Carry a patrol robot's electronics, about 2.7 kg, inside a hull 216 mm wide. Four rubber mounts with M6 threads stand at x ±70, y ±300 from the centre. Units sit on top, given as centre; screw pitch in x by y:

- Computer 0, 195; 160 x 120
- Router 0, -52; 110 x 56
- Receiver 50, -258; 64 x 44
- Amplifier -50, -258; 54 x 44
- Two fuse blocks ±50, -107; 80 x 0
- Fuse holder 81, -189; 0 x 54
- Charge socket 81, -137; 16 x 0
- Control board -14, -174; 130 x 90

The board takes M3 screws, the rest M4, all from below. Cable bundles of up to 19 mm rise at x ±83, y -52 and 5. Kerbs triple the weight, and the mounts let everything sway. 100 a year.

Six hundred millimetres between mounts is a long span for thin sheet. The tray itself adds 0.8 kg to the electronics. With three times the weight, 103 N spread along it, a flat 2 mm plate would sag about 30 mm. Turning up a lip along each side, 14 mm above the floor, makes it some thirty times stiffer and brings that to 1 mm, so 2 mm of 5052 will do. This alloy also bends without cracking.

The tray is 208 mm wide, which leaves 4 mm to each hull side for sway on the rubber. It is 640 mm long, 20 mm past the mounts.

All holes are lasered in the flat, before the two bends: 6.6 mm for the mounts, 4.5 for the units and 3.4 for the board. The four cable holes are 25 mm, so a rubber grommet with a 19 mm bore fits each and no lead rubs on an edge.

The model, in build123d:

```python
"""Electronics tray."""

from build123d import *

SHEET = 2  # thickness of the tray's sheet
CROSS_PITCH = 140
TOP_CROSS = (300, 415)
PLATE_W = 208
TRAY_L = 640
GROMMETS, GROMMET_D = [(x, y) for x in (-83, 83) for y in (-52, 5)], 25
DRAWER_PINS = [(8, 10, -11), (8, -10, -11), (6, 10, 11), (4, -10, 11)]  # diameter and place: plus, minus, charge, data
BOARD_AT = (-14, -174)
BOARD_PITCH = (130, 90)
UNITS = {
    "Battery connector": ((64, 76, 14), (52, 64), [(x, y) for _, x, y in DRAWER_PINS]),
    "Motor driver": ((150, 84, 34), (130, 64), [(s * x, -28) for s in (1, -1) for x in (42, 60, 24)] + [(-56, 28), (-36, 28), (40, 28)]),
    "Converter": ((60, 66, 30), (44, 50), [(18, -20), (18, 0), (-16, 0)]),
    "Contactor": ((56, 56, 56), (42, 42), [(0, -16), (0, 14), (-18, 0)]),
    "Fuse holder": ((30, 70, 26), (0, 54), [(0, -22), (0, 22)]),
    "Return bar": ((22, 40, 14), (0, 26), [(0, -12), (0, 0), (0, 12)]),
    "Precharge resistor": ((22, 40, 14), (0, 26), [(0, -12), (0, 12)]),
    "Computer": ((180, 140, 54), (160, 120), [(x, -60) for x in (-12, -36, 12, 60, -60)]),
    "Router": ((130, 76, 34), (110, 56), [(x, -31) for x in range(-56, 57, 16)]),
    "Satellite receiver": ((80, 60, 26), (64, 44), [(x, 23) for x in (9, 27, -9, -27)]),
    "Amplifier": ((70, 60, 26), (54, 44), [(x, 23) for x in (26, -26, 0, 13, -13)]),
    "Fuse block": ((96, 28, 22), (80, 0), [(x, 0) for x in (-38, -19, 0, 19, 38)]),
    "Charge socket": ((30, 28, 22), (16, 0), [(0, -7), (0, 7)]),
}
ON_BASE = (Align.CENTER, Align.CENTER, Align.MIN)
CLEAR = {2: 2.4, 3: 3.4, 4: 4.5, 5: 5.5, 6: 6.6, 8: 9, 10: 11}


def grid(dx, dy, x=0, y=0):
    return sorted({(x + i * dx / 2, y + j * dy / 2) for i in (-1, 1) for j in (-1, 1)})


def bent_section(points, t, plane, r=None):
    """The section of a bent strip, from the corners of its middle line."""
    with BuildSketch(plane) as sketch:
        with BuildLine():
            FilletPolyline(*points, radius=(r or t) + t / 2)
        trace(line_width=t)
    return sketch.sketch


def boss(d, z0, z1, spots=((0, 0),), on=Location(), mode=Mode.ADD):
    """Round bosses from z0 to z1 of the place on."""
    with Locations(*[on * Pos(x, y, z0) for x, y in spots]):
        Cylinder(d / 2, z1 - z0, align=ON_BASE, mode=mode)


def holes(d, z0, z1, spots=((0, 0),), on=Location()):
    boss(d, z0, z1, spots, on, Mode.SUBTRACT)


TRAY_UNITS = {"Computer": [Pos(0, 195, 0)], "Router": [Pos(0, -52, 0)], "Satellite receiver": [Pos(50, -258, 0)], "Amplifier": [Pos(-50, -258, 0)],
              "Fuse block": [Pos(-50, -107, 0), Pos(50, -107, 0) * Rot(0, 0, 180)], "Fuse holder": [Pos(81, -189, 0)], "Charge socket": [Pos(81, -137, 0)]}  # the blocks: 12 V, 48 V


def unit_screws(units):
    """Where the screws of these bought units pass through their plate."""
    return [tuple((place * Pos(x, y)).position)[:2] for name, places in units.items() for place in places for x, y in grid(*UNITS[name][1])]


x, z = (PLATE_W - SHEET) / 2, -SHEET / 2
with BuildPart() as tray:
    extrude(bent_section([(-x, 14), (-x, z), (x, z), (x, 14)], SHEET, Plane.XZ), TRAY_L / 2, both=True)
    holes(CLEAR[6], -SHEET, 0, grid(CROSS_PITCH, 2 * TOP_CROSS[0]))
    holes(CLEAR[4], -SHEET, 0, unit_screws(TRAY_UNITS))
    holes(CLEAR[3], -SHEET, 0, grid(*BOARD_PITCH, *BOARD_AT))
    holes(GROMMET_D, -SHEET, 0, GROMMETS)

result = tray.part
```
